We need 2,000 palm-side covers a year for a robot hand used indoors. Datum: centre of the wrist's mounting face, z toward the fingers, x toward the thumb, palm facing -y. A back cover meets this one at y = 0, and both close round a 36 mm wrist disc. Four finger drives, 12 mm wide, leave through the top at x = 24.2, 6.3, -11.4 and -28.3; their fronts lie at y = -9.7 to -11.7. They lean toward +x by 3, 0, -3 and -5°, and the x given are those at the knuckles, at z = 96.7, 100.7, 96.7 and 90.6. The frame has a spine at x = -19 with its front at y = -9.5, pillars for 2.2 mm screws at (x, z) = (-28.5, 43) and (-24.6, 28.5), ending at y = -2.2, and an M2 post at (29.5, 44), ending at y = -1.8. The thumb swings 88° about a vertical axis at x = 21.5, y = -7.5, with its root end between z = 15 and 50. The drive of this swing has its front at y = -5, but for two lugs round the axis, which reach y = -11.2 between z = 26 and 36.5; it fills z = 13 to 37 from x = -17 to 16.5, and z = 20 to 37 from there to x = 28. The yoke that it turns reaches from z = 18 to 38.5, and the thumb's cable passes above it at x = 22, z = 42. A soft pad clips on with six 2.5 mm necks. Gripped objects press on the palm with 130 N.

The doubly curved skin with openings and bosses is an injection moulding in PC-ABS, drawn along -y. Its wall is 1.3 mm, too thin to carry 130 N across a palm about 76 mm wide. Ribs inside therefore stop 0.15 mm short of the finger drives and the frame's spine, and the wall comes to rest on them under load. The ribs are 0.95 mm thick at their thinnest, 73% of the wall, and their draft brings those behind the four tongues to nearly 1.2 mm, about 90%. That is above the usual 50 to 60%, so sink marks must be expected on the outside. The soft pad hides most of them, but not those of the ribs behind the four tongues, nor those where other ribs run a few millimetres past its edge; a fine texture in the mould makes these less visible.

A flared recess gives the thumb its sweep, with a window at its bottom for the thumb's hinge. Its rim is rounded by 1.6 mm. The pad lies in a pocket 0.2 mm deep, with six 2.5 mm holes for its necks. Two bosses take the 2.2 mm screws, and a third seat in the recess takes the M2 screw. Four tongues reach 1.7 mm past the seam, inside the back cover's walls, and three tongues of the back cover reach as far into this one, so that the side walls cannot slide apart either way.

CAD program (build123d, mm):

```python
"""Palm shell."""

import math
from bisect import bisect
from functools import cache
from itertools import accumulate
from build123d import *

RIGHT = (1, 0, 0)
BACK = (0, 1, 0)
FRONT = (0, -1, 0)
UP = (0, 0, 1)
SIDES = (-1, 1)
DRAFT = 0.6  # degrees, on ribs and screw holes
FLANGE_D = 36
FLANGE_T = 6
FINGERS = {"index": (24.2, -2.4, 96.7, 3, 0), "middle": (6.3, -0.4, 100.7, 0, 0),
           "ring": (-11.4, -1.0, 96.7, -3, 88), "little": (-28.3, -2.4, 90.6, -5, 88)}
SWING_X = 21.5
HALF = 6
MODULE_FRONT = -9.3
MODULE_R = 1.2
END_Z = -38.2
NAIL_FALL = 0.35  # only for bodies that end in a dome; this one does not
PALM_ROWS = [(-6, -20, 20, -20, 20, 2), (6.4, -20, 20, -20, 20, 2), (9, -21.2, 21.3, -20, 20, 2), (12.4, -24.8, 25.5, -19.8, 20, 2.1),
             (18.4, -29.3, 30.8, -19.3, 20, 2.4), (27.4, -33.4, 34.5, -18, 19.8, 3), (38, -36.4, 36.5, -16.3, 19.5, 3.9),
             (50, -38.3, 37.4, -14.8, 19.2, 5), (61, -39, 37.4, -14.4, 19, 6), (70, -38.6, 36.8, -14.4, 18.9, 6.8),
             (80, -37.8, 35.5, -14.4, 18.7, 7), (90, -36.8, 33.9, -14.4, 18.5, 7), (104, -35.4, 32, -14.4, 18.2, 7)]
PALM_WALL, PALM_EDGE_R, WRIST_Z, WRIST_CHAMFER, SHELL_GAP = 1.3, 1.7, 2.6, 1.4, 0.03
PALM_ARCH = [(-44, 71.8), (-29.3, 81), (-18, 87.2), (-6.8, 90.8), (8.3, 92.6), (21.4, 91), (42, 84.6)]  # the top edge: x, z
PALM_RISE = [(-22, -0.6), (0, 1.8), (22, 8)]  # how it climbs toward the back: y, lift
RECESS = [(8.1, 52, 5), (7.3, 16.3, 4), (19.5, 14.4, 4), (48, 26), (48, 55.6)]
RECESS_Y, RECESS_TILT, RECESS_FLARE, RECESS_R = -5.3, 6, 17, 1.6
PALM_PAD = [(-33.4, 62), (-30.5, 73.5), (-20, 80), (-5, 84.5), (10, 85.7), (22, 84), (29.5, 80), (32, 70), (31, 62), (24, 59.8), (14, 58.6),
            (6.5, 56), (3.3, 49), (2.8, 38), (0.5, 28), (-5.5, 20.5), (-13.5, 18.3), (-22, 22.5), (-28.5, 33), (-32.3, 48)]
PALM_PAD_SINK = 0.2
SHELL_RIB_T, MODULE_RIB_X, SPINE_RIB, CROSS_RIB, RIB_GAP = 0.95, 3.6, (-19, 22, 52), (-36, 7.5, 46.5), 0.15  # the palm bears on modules and spine
FRONT_TABS = [(-1, 55), (-1, 70), (1, 63), (1, 79)]
TAB_W = 2
TAB_L = 1.8
PALM_STUDS = [(-26.2, 66), (-2, 78), (23, 72), (-8, 52), (-26, 50), (-11, 27)]  # hold the pad in the shell
RECESS_SCREW, PALM_SCREWS = (29.5, 44), [(-28.5, 43), (-24.6, 28.5)]
PILLAR_Y = -2.2
SPINE_FRONT = -9.5


def outline(points, plane=Plane.XY):
    """A face on the plane with corners (a, b) or (a, b, radius)."""
    if sum(p[0] * q[1] - q[0] * p[1] for p, q in zip(points, [*points[1:], points[0]])) < 0:
        points = points[::-1]
    corners, stops, edges = [Vector(*p[:2]) for p in points], [], []
    for k, (point, here) in enumerate(zip(points, corners)):
        if len(point) == 2:
            stops.append((here, here))
            continue
        u, v = (corners[k - 1] - here).normalized(), (corners[(k + 1) % len(corners)] - here).normalized()
        half = math.acos(u.dot(v)) / 2
        stops.append((here + u * (point[2] / math.tan(half)), here + v * (point[2] / math.tan(half))))
        edges.append(Edge.make_three_point_arc(stops[-1][0], here + (u + v).normalized() * (point[2] / math.sin(half) - point[2]), stops[-1][1]))
    edges += [Edge.make_line(a[1], b[0]) for a, b in zip(stops, [*stops[1:], stops[0]]) if (a[1] - b[0]).length > 1e-6]
    face = Face(Wire(edges))
    return plane * (face if face.normal_at().Z > 0 else -face)


def slab(points, half, plane=Plane.YZ):
    """An outline drawn out to both sides of its plane."""
    return Solid.extrude(outline(points, plane.offset(-half)), plane.z_dir * 2 * half)


def mirrored(points):
    """A whole outline from its right half."""
    return [*points, *((-p[0], *p[1:]) for p in reversed(points))]


def rect(a0, a1, b0, b1, radius=0):
    return [(a, b, radius)[:3 if radius else 2] for a, b in ((a0, b0), (a1, b0), (a1, b1), (a0, b1))]


def drawn(points, plane, depth, draft=DRAFT):
    """An outline drawn out along its plane's normal (or against it), narrowing by the draft."""
    face = outline(points, plane)
    return Solid.extrude_taper(face if depth > 0 else -face, plane.z_dir * depth, draft)


def peg(at, along, d, length, draft=0.0):
    """A round pin that narrows by the draft."""
    plane = Plane(at, z_dir=along)
    if draft:
        return Solid.make_cone(d / 2, max(d / 2 - length * math.tan(math.radians(draft)), 0), length, plane)
    return Solid.make_cylinder(d / 2, length, plane)


def ring(inner, outer, z0, z1):
    return Solid.revolve(outline(rect(inner / 2, outer / 2, z0, z1), Plane.XZ), 360, Axis.Z)


def level(z):
    return Plane.XY.offset(z)


def depth_plane(y):
    """The x-z plane at y; its normal points to the front."""
    return Plane.XZ.offset(-y)


def section(x, y0, y1, z0, z1, n, mid, slope, side, knots):
    """The outline across X at x: y0 to y1 wide at height mid, z0 to z1 high. n: 2 an ellipse, 6 nearly square; (above, below)."""
    y, half, edges = (y0 + y1) / 2, (y1 - y0) / 2, []
    for high, power in zip((z1 - mid, z0 - mid), n):
        lean = min(slope * abs(high), 0.6 * half)
        turns = [k * math.pi / 400 for k in range(401)]
        rise = [abs(math.sin(t)) ** (2 / power) if 0 < k < 400 else 0 for k, t in enumerate(turns)]
        fine = [(x, y + (half - lean * r) * math.copysign(abs(round(math.cos(t), 12)) ** (2 / power), math.cos(t)), mid + high * r) for t, r in zip(turns, rise)]
        run = [0, *accumulate(math.dist(a, b) for a, b in zip(fine, fine[1:]))]
        spots = [(bisect(run, s := run[-1] * k / knots) - 1, s) for k in range(1, knots)]
        inner = [tuple(a + (b - a) * (s - run[i]) / (run[i + 1] - run[i]) for a, b in zip(fine[i], fine[i + 1])) for i, s in spots]
        ways = [Vector(0, -lean, way * high).normalized() * (run[-1] / knots) for way in (1, -1)]
        edges.append(Edge.make_spline([Vector(p) for p in (fine[0], *inner, fine[-1])], ways, parameters=list(range(knots + 1)), scale=False))
    return Wire([edges[side < 0], Edge.make_line((x, y0, mid), (x, y1, mid))] if side else edges)


def even(rows, count):
    """Rows at even steps, on curves that pass through the given ones and never overshoot them."""
    flat = [(*r[:5], *r[5], r[6]) for r in rows]
    steps = [math.hypot(b[0] - a[0], max(abs(v - u) for u, v in zip(a[1:5], b[1:5]))) for a, b in zip(flat, flat[1:])]
    rates = [[(v - u) / h for u, v in zip(a, b)] for a, b, h in zip(flat, flat[1:], steps)]
    slopes = [rates[0], *([2 * p * q / (p + q) if p * q > 0 else 0 for p, q in zip(a, b)] for a, b in zip(rates, rates[1:])), rates[-1]]
    out = []
    for i in range(count):
        s, k = i * sum(steps) / (count - 1), 0
        while k < len(steps) - 1 and s > steps[k]:
            s, k = s - steps[k], k + 1
        t, h = s / steps[k], steps[k]
        r = [(1 + 2 * t) * (1 - t) ** 2 * a + t * (1 - t) ** 2 * h * p + t * t * (3 - 2 * t) * b + t * t * (t - 1) * h * q
             for a, b, p, q in zip(flat[k], flat[k + 1], slopes[k], slopes[k + 1])]
        out.append((*r[:5], (r[5], r[6]), r[7]))
    return out


def body(rows, wall=0.0, dome=0, side=0, count=20, knots=12, at=Plane.XY):
    """A smooth solid along X through rows (x, y0, y1, z0, z1, n, mid), which may end in a dome. With wall: the body that lies
    so far inside it. side 1: only what lies above the widest line, and 1 mm more."""
    def rate(k, i):
        a, b = rows[max(k - 1, 0)], rows[min(k + 1, len(rows) - 1)]
        return (b[i] - a[i]) / (b[0] - a[0])

    rows = [(r[0], *(r[i] + wall * math.hypot(1, rate(k, i)) * (1 if i % 2 else -1) for i in range(1, 5)), *r[5:]) for k, r in enumerate(rows)]
    rows[0] = (rows[0][0] - bool(wall), *rows[0][1:])
    if dome:
        x, y0, y1, z0, z1, n, mid = rows.pop()
        for f in (1, 0.99, 0.97, 0.93, 0.87, 0.8, 0.7, 0.6, 0.5, 0.4, 0.3, 0.2, 0.12):
            t = math.sqrt(1 - f * f)
            rows.append((x - dome + (dome - wall) * t, y0 * f, y1 * f, mid + (z0 - mid) * f, mid + (z1 - mid) * f * (1 - NAIL_FALL * t), n, mid))
    rows = [(*r[:6], r[6] - side) for r in even(rows, count)]
    steep = [min(math.hypot(1, max(abs(rate(k, 1)), abs(rate(k, 2)))), 4) for k in range(count)]
    return Solid.make_loft([at * section(*r, math.tan(math.radians(1.2)) * s, side, knots) for r, s in zip(rows, steep)])


@cache
def palm_body(wall=0.0):
    return body([(*row[:5], (row[5], row[5]), 0) for row in PALM_ROWS], wall, count=32, knots=20, at=Plane((0, 0, 0), UP, BACK))


KNUCKLES = [Pos(x, y, z) * Rot(0, fan, 0) for x, y, z, fan, _ in FINGERS.values()]
RECESS_PLANE = Plane(Pos(SWING_X, RECESS_Y, 0) * Rot(0, 0, RECESS_TILT) * Pos(-SWING_X, 0, 0) * Location(Plane.XZ))
RECESS_SCREW_Y, RECESS_POST_Y = -3, -1.8


@cache
def over_palm(wall=0.0):
    """All that lies above the palm's arched top edge."""
    def arch(y, lift):
        curve = Edge.make_spline([Vector(x, y, z + lift - wall) for x, z in PALM_ARCH])
        corners = [curve @ 1, Vector(PALM_ARCH[-1][0], y, 120), Vector(PALM_ARCH[0][0], y, 120), curve @ 0]
        return Wire([curve, *(Edge.make_line(a, b) for a, b in zip(corners, corners[1:]))])

    return Solid.make_loft([arch(y, lift) for y, lift in PALM_RISE])


def thumb_recess(wall=0.0):
    with BuildPart() as recess:
        with BuildSketch(RECESS_PLANE.offset(-wall)):
            add(outline(RECESS))
            if wall:
                offset(amount=wall, kind=Kind.INTERSECTION)
        extrude(amount=20, taper=-RECESS_FLARE)
        if not wall:
            fillet(recess.faces().sort_by(Axis.Y)[-1].edges(), 1.5)
    return recess.part


@cache
def palm_front(wall=0.0):
    """The palm's front half as one solid, rounded at the thumb's recess and along the top. With wall: the room inside it."""
    with BuildPart() as front:
        add(palm_body(wall))
        split(bisect_by=depth_plane(-SHELL_GAP))
        for cut, radius in ((thumb_recess(wall), RECESS_R), (over_palm(wall), PALM_EDGE_R)):
            before = front.part
            add(cut, mode=Mode.SUBTRACT)
            if not wall:
                fillet(new_edges(before, cut, combined=front.part).filter_by_position(Axis.Y, -30, -0.1), radius)
    return front.part


def palm_pad_rim(inset, count):
    rim = Edge.make_spline([Vector(*p) for p in PALM_PAD], periodic=True)
    return [rim @ (k / count) + (rim % (k / count)).cross(Vector(UP)) * inset for k in range(count)]


def palm_pad_zone(inset=0.0):
    return Solid.extrude(depth_plane(-25) * Face(Wire([Edge.make_spline(palm_pad_rim(inset, 40), periodic=True)])), (0, 18, 0))


def palm_windows():
    """Where the knuckles come through the top, and the swing drive, the yoke and the thumb's lead through the recess."""
    slot = slab(mirrored([(HALF + 0.2, MODULE_FRONT - 0.3, MODULE_R + 0.2), (HALF + 0.85, 5)]), 8, level(-5))
    window = [(5, 12.4), (17.4, 12.4), (17.4, 17.8, 1), (27.4, 17.8), (31.2, 25), (33.4, 33), (33.4, 39.6, 1), (26, 39.6, 0.8), (26, 43.8, 1.5),
              (19, 43.8, 1.5), (19, 40.5, 1), (5, 40.5)]
    return [drawn(window, depth_plane(-7.6), -5.6, -1), *(place * slot for place in KNUCKLES)]


def seam_tabs(places, way):
    """Ribs inside a shell's side wall, and their tongues, which reach the other way past the seam."""
    webs, tongues = [], []
    for side, z in places:
        x = max(side * point.X for point, _ in palm_body(PALM_WALL).find_intersection_points(Axis((0, 0.5, z), RIGHT)))
        z0, z1 = z - SHELL_RIB_T / 2, z + SHELL_RIB_T / 2
        webs.append(drawn(rect(side * (x - TAB_W), side * (x + 1), z0, z1), depth_plane(0), -way * 20, -DRAFT))
        tongues.append(drawn(rect(side * (x - TAB_W), side * (x - 0.15), z0, z1), depth_plane(way * 0.1), way * TAB_L, 1))
    return webs, tongues


def palm_ribs():
    half, (x, z0, z1), (x0, x1, z) = SHELL_RIB_T / 2, SPINE_RIB, CROSS_RIB
    on_modules = [place * drawn(rect(s * MODULE_RIB_X - half, s * MODULE_RIB_X + half, END_Z + 3, -12.5), depth_plane(MODULE_FRONT - RIB_GAP), 6, -DRAFT)
                  for place in KNUCKLES for s in SIDES]
    return [*on_modules, *(drawn(rect(*span), depth_plane(SPINE_FRONT - RIB_GAP), 10, -DRAFT) for span in ((x - half, x + half, z0, z1), (x0, x1, z - half, z + half)))]


def wrist_lip():
    """Behind their chamfer the shells close round the flange."""
    return ring(FLANGE_D + 0.2, FLANGE_D + 6, 0, FLANGE_T - 1)


def under_wrist():
    """All that lies below the shells' chamfered lower edge."""
    r = PALM_ROWS[0][2]
    return Solid.revolve(outline([(0, -10), (r + 2, -10), (r + 2, WRIST_Z + WRIST_CHAMFER + 2), (r - WRIST_CHAMFER, WRIST_Z), (0, WRIST_Z)], Plane.XZ), 360, Axis.Z)


webs, tongues = seam_tabs(FRONT_TABS, -1)
with BuildPart() as shell:
    add(palm_front())
    bosses = [*(peg((x, PILLAR_Y, z), FRONT, 4.4, 18, -1) for x, z in PALM_SCREWS), peg((RECESS_SCREW[0], RECESS_POST_Y, RECESS_SCREW[1]), FRONT, 6.6, 2.4, -2)]
    add(palm_front(PALM_WALL) - [*bosses, *webs, *palm_ribs(), wrist_lip()], mode=Mode.SUBTRACT)
    add(tongues)
    add(palm_pad_zone(-0.25) - palm_body(PALM_PAD_SINK), mode=Mode.SUBTRACT)
    add([*palm_windows(), *(peg((x, -10, z), FRONT, 2.5, 10) for x, z in PALM_STUDS)], mode=Mode.SUBTRACT)
    add([peg((x, PILLAR_Y, z), FRONT, 1.8, 9, DRAFT) for x, z in PALM_SCREWS], mode=Mode.SUBTRACT)
    add([peg((RECESS_SCREW[0], RECESS_SCREW_Y, RECESS_SCREW[1]), way, d, 2) for way, d in ((FRONT, 4.4), (BACK, 2.3))], mode=Mode.SUBTRACT)
    add(under_wrist(), mode=Mode.SUBTRACT)

result = shell.part
```
